- Throws a lamp flame's light into the room and shields the wall behind it.
- Datum: the plane of two 2.5 mm spring wires that carry it, at their lower end, midway between them. The plane leans back 7 degrees from upright.
- The wires' centres are 20 mm apart at the datum and 12 mm apart at 106.5 mm up the plane. Above that they open into a loop 19 mm wide outside, which is formed only after this part has been slid on from the top.
- The part must stay put on the wires without screws.
- Flame: about 20 mm wide and 30 mm high, its centre level with a point 76 mm up the plane.
- A hot glass chimney bulges to 27 mm in front of the wires; keep 5 mm from it. The wall is 10 mm behind the wires at the top.
- Bright and easy to wipe. 100,000 a year.

The wires already narrow toward the top, so the reflector can wedge on them. It is a shallow round pan with a deep rim, and the wires run through two slots in that rim, hidden behind the face.

The lower slot is 21.5 mm long and the upper 14.6 mm, both 2.6 mm wide. Each matches the wires' spread at its own height with 0.05 mm to spare at each end. The pan therefore cannot slide down, and the 19 mm loop cannot pass the upper slot.

It is drawn from 0.35 mm DC01 steel, slotted after drawing and tinned for a bright face. At 93 mm across it fills the length of wire below the loop and backs the whole flame. Its centre ends up 15 mm below the flame's, which I accept.

The face stands 7.8 mm in front of the wires, well clear of the chimney. The rim is 15 mm deep, so it ends 7.2 mm behind them, short of the wall. A dished centre and a raised ring stiffen the sheet, and the rim's edge is curled in.

CAD program (CadQuery, mm):

```python
"""Reflector.

The origin is on the pan's axis at the front of its face: 60.5 mm up the wires' plane from the brief's datum
and 7.8 mm in front of it. z points back toward the wall and y down the wires, so the lower slot is at +y.
"""

import math

import cadquery as cq

LIGHT = 0.35
CORNER = 1.2
WIRE_D = 2.5
KINK_X, THROAT_X, THROAT_H = 10, 6, 106.5
REFLECTOR_R, REFLECTOR_DEPTH, REFLECTOR_H, WIRE_DEPTH = 46.5, 15, 60.5, 7.8
REFLECTOR_CURL, WIRE_SLOT_W = 1.5, WIRE_D + 0.1
REFLECTOR = [(0, 2.2), (18, 2.2), (36, 0.8), (37.5, 1.6), (41, 0), (45.8, 0), (45.8, 2.4), (REFLECTOR_R, 3.4),
             (REFLECTOR_R, REFLECTOR_DEPTH), (REFLECTOR_R - REFLECTOR_CURL, REFLECTOR_DEPTH)]
REFLECTOR_RADII = [200, CORNER, CORNER, 1.5, 1.5, CORNER, CORNER, 1]


def wall(profile, t, radii):
    """Section of a wall of even thickness, to the left of its profile."""
    points = [cq.Vector(x, y) for x, y in profile]
    directions = [(b - a).normalized() for a, b in zip(points, points[1:])]
    normals = [cq.Vector(-d.y, d.x) for d in directions]

    # start, middle and end of each rounded corner, on both faces of the wall
    near, far = [], []
    for corner, d, n1, n2, r in zip(points[1:-1], directions, normals, normals[1:], radii):
        turn = -math.copysign(1, d.dot(n2))  # 1 to the left, -1 to the right
        middle = (n1 + n2).normalized()
        centre = corner + middle * (turn * r / middle.dot(n1))
        near.append([centre - n * (turn * r) for n in (n1, middle, n2)])
        far.append([centre - n * (turn * r - t) for n in (n1, middle, n2)])

    first, last = points[0] + normals[0] * t, points[-1] + normals[-1] * t
    section = cq.Workplane("XZ").moveTo(*profile[0])
    for start, middle, end in near:
        section = section.lineTo(start.x, start.y).threePointArc(middle, end)
    section = section.lineTo(*profile[-1]).lineTo(last.x, last.y)
    for start, middle, end in reversed(far):
        section = section.lineTo(end.x, end.y).threePointArc(middle, start)
    return section.lineTo(first.x, first.y).close()


def shell(profile, t, radii):
    """A round wall of even thickness."""
    return wall(profile, t, radii).revolve(360, (0, 0, 0), (0, 1, 0))


def wire_slots():
    """Half length of the slot at the bottom and at the top of the reflector's rim."""
    taper = (KINK_X - THROAT_X) / THROAT_H
    return [KINK_X - taper * (REFLECTOR_H + way * (REFLECTOR_R - 1)) + WIRE_D / 2 + 0.05 for way in (-1, 1)]


result = shell(REFLECTOR, LIGHT, REFLECTOR_RADII)
for way, half in zip((-1, 1), wire_slots()):
    slot = (
        cq.Workplane("XZ", origin=(0, 0, WIRE_DEPTH))
        .slot2D(2 * half, WIRE_SLOT_W)
        .extrude(way * (REFLECTOR_R + 1))
    )
    result = result.cut(slot)
```
